- Closes the top of the right wing between the pod and the tail boom, behind the spar.
- Datum: spar's middle, on the wing's flat underside, at the inboard end. x aft, y outboard.
- Outer contour: level at 40.3 mm for 15 mm, then a 400 mm radius through 15°, then straight for 96 mm to the trailing edge.
- Glued edges available: ribs at y = 0 to 6, 95.8 to 101.8, 188.8 to 194.8 and 220.8 to 226.8 mm, and a spar cap reaching to x = 10 mm. Another sheet meets it at x = 0.
- A boom socket, 26 mm wide, fills the space between the last two ribs. Its top is level at 33 mm and it runs out past the trailing edge.
- Air load about 860 Pa at 4 g. Outdoors.
- One a year.

This is a skin with a gentle single curve, so I want a thin sheet that takes the curve and glues to wooden ribs. Aircraft plywood of 0.8 mm, laser-cut flat, steamed over a form and painted, does that without a mould.

The widest gap between ribs is 90 mm. Under 860 Pa a strip 1 mm wide sees about 0.7 N mm, and with 0.8² / 6 = 0.107 mm³ the stress is 6.5 MPa. That is low for plywood.

The socket's level top would break through the falling skin about 87 mm behind the spar. I start a notch at 83 mm and run it out through the trailing edge. It is 26.2 mm wide, 0.1 mm clear on each side, so the ribs beside the socket still carry the skin's edges.

The notch lies close to the outboard end, so the sheet is handed.

CAD program (FreeCAD, mm):

```python
"""Right inner top sheet, drawn as the left one and mirrored.

The origin is the brief's datum, but here x is aft, y up and z inboard, so the sheet lies at negative z.
"""

import math
import FreeCAD as App
import Part
from FreeCAD import Vector

PLY = 3
THICK_PLY = 6
SKIN = 0.8
FILM = 0.25
PLAY = 0.2
POD_Y = 84
POD_OUT = POD_Y + PLY + FILM
WING_NOSE_LEGS = [12, (300, 11), 6, (11, 126), 1, (42, 29), 1, (130, 14)]
WING_SLOPE = 15
WING_BACK_LEGS = [15, (400, WING_SLOPE)]
INNER_RUN = 96
BOOM_Y = 295
SOCKET = 26
OUTER_Y = BOOM_Y + SOCKET / 2 + THICK_PLY
NOTCH_X = 83  # where the boom socket rises through the sheeting


def way(angle):
    return Vector(math.cos(math.radians(angle)), math.sin(math.radians(angle)), 0)


def course(start, heading, legs, inset=0):
    """The lines (two points) and arcs (three) of a path that turns right, or of one that runs that far inside it."""
    at, runs = Vector(start), []
    for leg in legs:
        if isinstance(leg, tuple):
            radius, angle = leg
            centre = at + way(heading - 90) * radius
            runs.append([centre + way(heading + 90 - angle * f) * (radius - inset) for f in (0, 0.5, 1)])
            heading -= angle
            at = centre + way(heading + 90) * radius
        else:
            runs.append([at + way(heading) * (leg * f) + way(heading - 90) * inset for f in (0, 1)])
            at = at + way(heading) * leg
    return runs


def backward(runs):
    return [run[::-1] for run in runs[::-1]]


def enclosed(runs):
    """The face inside these runs; gaps between them are closed by lines."""
    edges = []
    for run, following in zip(runs, runs[1:] + runs[:1]):
        curve = Part.LineSegment(*run) if len(run) == 2 else Part.Arc(*run)
        edges.append(curve.toShape())
        if (run[-1] - following[0]).Length > 1e-4:
            edges.append(Part.LineSegment(run[-1], following[0]).toShape())
    return Part.Face(Part.Wire(edges))


def strip(start, heading, legs, thickness):
    """The section of a sheet that follows a course with its outer face."""
    return enclosed(course(start, heading, legs) + backward(course(start, heading, legs, thickness)))


def block(x0, x1, y0, y1, z0, z1):
    return Part.makeBox(x1 - x0, y1 - y0, z1 - z0, Vector(x0, y0, z0))


NOSE_END = course(Vector(0, 0, 0), 180, WING_NOSE_LEGS)[-1][-1]
WING_T = NOSE_END.y


def make_left_inner_top_sheet():
    section = strip(Vector(0, WING_T, 0), 0, [*WING_BACK_LEGS, INNER_RUN], SKIN)
    sheet = section.extrude(Vector(0, 0, OUTER_Y - POD_OUT))
    notch = block(NOTCH_X, 250, -5, 50, BOOM_Y - POD_OUT - (SOCKET + PLAY) / 2, BOOM_Y - POD_OUT + (SOCKET + PLAY) / 2)
    return sheet.cut(notch)


part = make_left_inner_top_sheet()

result = part.mirror(Vector(0, 0, 0), Vector(0, 0, 1))
Part.show(result)
```
